Three gripper jaws, 120° apart, must be driven by one piston through this part. Heights count from the jaws' sliding floor, jaws closed. Each jaw's end leans inward 1 in 2 going up, and is 13.45 mm from the axis at the floor. Its T-slot has 3 mm lips, a 5.2 mm mouth and a 10 × 3.2 mm chamber. The part rises 8.3 mm to open, in a well with arms 11 mm wide and 23.5 mm long, between −3 mm and a cover at 18.5 mm. It enters from above; each jaw, 8.6 mm out, must then butt on it with a step that stands 11.4 mm from the axis when closed. Below, it runs in a 16 mm bore from −21 to −3 mm, past a rubber seal, and ends at −35.3 mm in the piston. There an M6 screw engages 18 mm, and a 2.5 mm pin stands up 2.5 mm, 5.5 mm off centre toward a jaw. It pulls 2,030 N closed and up to 2,340 N open, where its spring is pressed further, greased; 1,500 a year.

Sliding under load at three hooks and one rod calls for a hard surface: 16MnCr5, turned, milled, case hardened and ground.

Each hook is 9.6 mm wide, with 0.2 mm a side in the jaw's slot, and 3.08 mm thick, with 0.12 mm play in all. Its web is 4.6 mm. The normal force is 2,030 / 3 / (sin 26.6° + 0.1 cos 26.6°) = 1,260 N. Closed, it bears on two strips of 2.2 × 10.8 mm, at 27 MPa, or 80 MPa if one jaw takes the whole pull. Open, 2,340 N makes the normal force 1,450 N, on strips 11.7 mm long: 28 MPa, or 85 MPa on one jaw.

The head is 12.2 mm high and stays 0.5 mm under the cover when open. Its 40 mm rim cuts the hooks' lower ends blunt. A jaw's step butts on this toe 20 − 11.4 = 8.6 mm out, and 0.8 mm chamfers lead the hook into its slot.

The rod is ground to 15.93 mm, with a relief groove under the head for the wheel and a slim chamfer that spares the seal. The pin's hole is 2.7 mm, so it sets the angle without fighting the pilot.

The part in CadQuery (millimetres):

```python
"""Wedge. Hardened wedge piston: three slanted T-hooks on a ground rod.
Heights count from the underside of its head, which lies 2.5 below the jaws' sliding floor when they are closed."""

import cadquery as cq
from math import atan, cos, degrees, hypot, radians, sin, tan

JAW_ANGLES = (90, 210, 330)
PISTON_STROKE = 8.3                 # gives the rated stroke after the hooks' play is taken up
SLOPE = 0.5                         # of the hooks
WEDGE_ANGLE = degrees(atan(SLOPE))
EDGE = 0.4                          # chamfer on edges in view
LEAD = 0.3                          # lead-in on seats and spigots
DRILL_POINT = 140
PITCH = {2.5: 0.45, 3: 0.5, 4: 0.7, 5: 0.8, 6: 1}       # ISO 261 coarse threads
GUIDE_FLOOR = 29.5
ROD_D, ROD_PLAY = 16, 0.07
COLLAR_END = 8.5
BOSS_H = 17
FLANGE_T = 6
CAP_H = BOSS_H + FLANGE_T
CAP_FLOOR = 3.5
JAW_H = 18.3
NOSE_X = 4.3                        # the slanted inner end at the jaw's top
LIP_T = 3
HOOK_SLOT_T = 3.2
ARM_ANGLES = [a - JAW_ANGLES[0] for a in JAW_ANGLES]
WEDGE_Z = 27                        # in the housing, jaws closed
WEDGE_D, WEDGE_H, WEDGE_HUB_D, WEDGE_FILLET = 40, 12.2, 16.8, 4.5
HOOK_W, HOOK_WEB_W, HOOK_PLAY = 9.6, 4.6, 0.06
HOOK_CLEAR = 0.2                    # between the wedge's core and the jaw's end
HOOK_LEAD = 0.8                     # lead-in on both sides of each hook's lower end
ROD_RELIEF_W, ROD_RELIEF_D, ROD_LEAD = 1.1, 15.4, 1.2
CENTRE_SCREW = 6
CENTRE_DEPTH = 20
CLOCK_PIN_R = 5.5
CLOCK_HOLE_D, CLOCK_HOLE_DEPTH = 2.7, 3.2               # in the rod's end
PILOT_DEPTH = 6
HUB_TOP = CAP_H + COLLAR_END - PISTON_STROKE - CAP_FLOOR
ROD_L = CAP_H + WEDGE_Z - (CAP_FLOOR + HUB_TOP - PILOT_DEPTH)


def slant(z):
    """The plane of a jaw's slanted inner end, for a piece whose origin is z above the guide's floor. Its normal points into the jaw and its X down the slope."""
    a = radians(WEDGE_ANGLE)
    return cq.Plane(
        origin=(NOSE_X + SLOPE * (JAW_H - z), 0, 0), xDir=(sin(a), 0, -cos(a)), normal=(cos(a), 0, sin(a))
    )


def point_length(d):
    return d / 2 / tan(radians(DRILL_POINT / 2))


def tap_drill(thread):
    return round(thread - PITCH[thread], 2)


def drill_depth(thread, depth):
    """A blind tapped hole is drilled two pitches deeper than its thread."""
    return depth + 2 * PITCH[thread]


def turned(profile):
    """A body of revolution about Z from (radius, height) points."""
    return cq.Workplane("XZ").polyline(profile).close().revolve(360, (0, 0, 0), (0, 1, 0))


def hole(*steps, mouth=0, point=False):
    """The room of a hole down -Z: (diameter, depth) steps, a 90 degree mouth, and the drill's point."""
    first, (last, end) = steps[0][0], steps[-1]
    profile = [(0, 0), (mouth / 2, 0), (first / 2, (first - mouth) / 2)] if mouth else [(0, 0), (first / 2, 0)]
    for (d, depth), (following, _) in zip(steps, steps[1:]):
        profile += [(d / 2, -depth), (following / 2, -depth)]
    return turned(profile + [(last / 2, -end), (0, -end - point * point_length(last))])


def tapped(thread, depth, mouth=0):
    """The room of a blind tapped hole."""
    return hole((thread, depth), (tap_drill(thread), drill_depth(thread, depth)), mouth=mouth or thread + 2 * LEAD, point=True)


def wedge_head():
    """Three arms on a round hub."""
    return (
        cq.Workplane("XY")
        .circle(WEDGE_HUB_D / 2)
        .extrude(WEDGE_H)
        .polarArray(WEDGE_D / 3, ARM_ANGLES[0], 360, len(ARM_ANGLES))
        .rect(WEDGE_D / 2, HOOK_W)
        .extrude(WEDGE_H)
        .edges("|Z")
        .filter(lambda e: hypot(e.Center().x, e.Center().y) < WEDGE_HUB_D)
        .fillet(WEDGE_FILLET)
    )


rod, end = (ROD_D - ROD_PLAY) / 2, slant(WEDGE_Z - GUIDE_FLOOR)

# three-armed head, cut from a turned disc whose rim gives each hook a blunt toe
wedge = wedge_head().intersect(
    turned([(0, 0), (WEDGE_D / 2 - EDGE, 0), (WEDGE_D / 2, EDGE), (WEDGE_D / 2, WEDGE_H), (0, WEDGE_H)])
)

# each arm's slanted face, and the two grooves for the jaw's lips
face = (
    cq.Workplane(end)
    .workplane(offset=LIP_T + HOOK_SLOT_T - HOOK_PLAY)
    .rect(4 * WEDGE_H, 2 * HOOK_W)
    .extrude(WEDGE_H)
)
grooves = (
    cq.Workplane(end)
    .workplane(offset=-HOOK_CLEAR)
    .rarray(1, HOOK_WEB_W + HOOK_W, 1, 2)
    .rect(4 * WEDGE_H, HOOK_W)
    .extrude(HOOK_CLEAR + LIP_T + HOOK_PLAY)
)
# lead-ins on the hooks' sides
leads = (
    cq.Workplane("YZ", origin=(WEDGE_D / 2, 0, 0))
    .rarray(HOOK_W, 1, 2, 1)
    .polygon(4, 2 * HOOK_LEAD)
    .extrude(HOOK_SLOT_T, both=True)
)
for angle in ARM_ANGLES:
    for tool in (face, grooves, leads):
        wedge = wedge.cut(tool.rotate((0, 0, 0), (0, 0, 1), angle))

# rod with a grinding relief, a lead-in for the seals, the central screw's thread and the clocking pin's hole
wedge = wedge.union(turned([
    (0, -ROD_L), (rod - EDGE, -ROD_L), (rod, ROD_LEAD - ROD_L), (rod, -ROD_RELIEF_W),
    (ROD_RELIEF_D / 2, -ROD_RELIEF_W), (ROD_RELIEF_D / 2, 0), (0, 0),
]))
wedge = wedge.cut(
    tapped(CENTRE_SCREW, CENTRE_DEPTH)
    .rotate((0, 0, 0), (1, 0, 0), 180)
    .translate((0, 0, -ROD_L))
)
wedge = wedge.cut(
    hole((CLOCK_HOLE_D, CLOCK_HOLE_DEPTH), mouth=CLOCK_HOLE_D + 2 * LEAD, point=True)
    .rotate((0, 0, 0), (1, 0, 0), 180)
    .translate((CLOCK_PIN_R, 0, -ROD_L))
    .rotate((0, 0, 0), (0, 0, 1), ARM_ANGLES[-1])
)

result = wedge
```
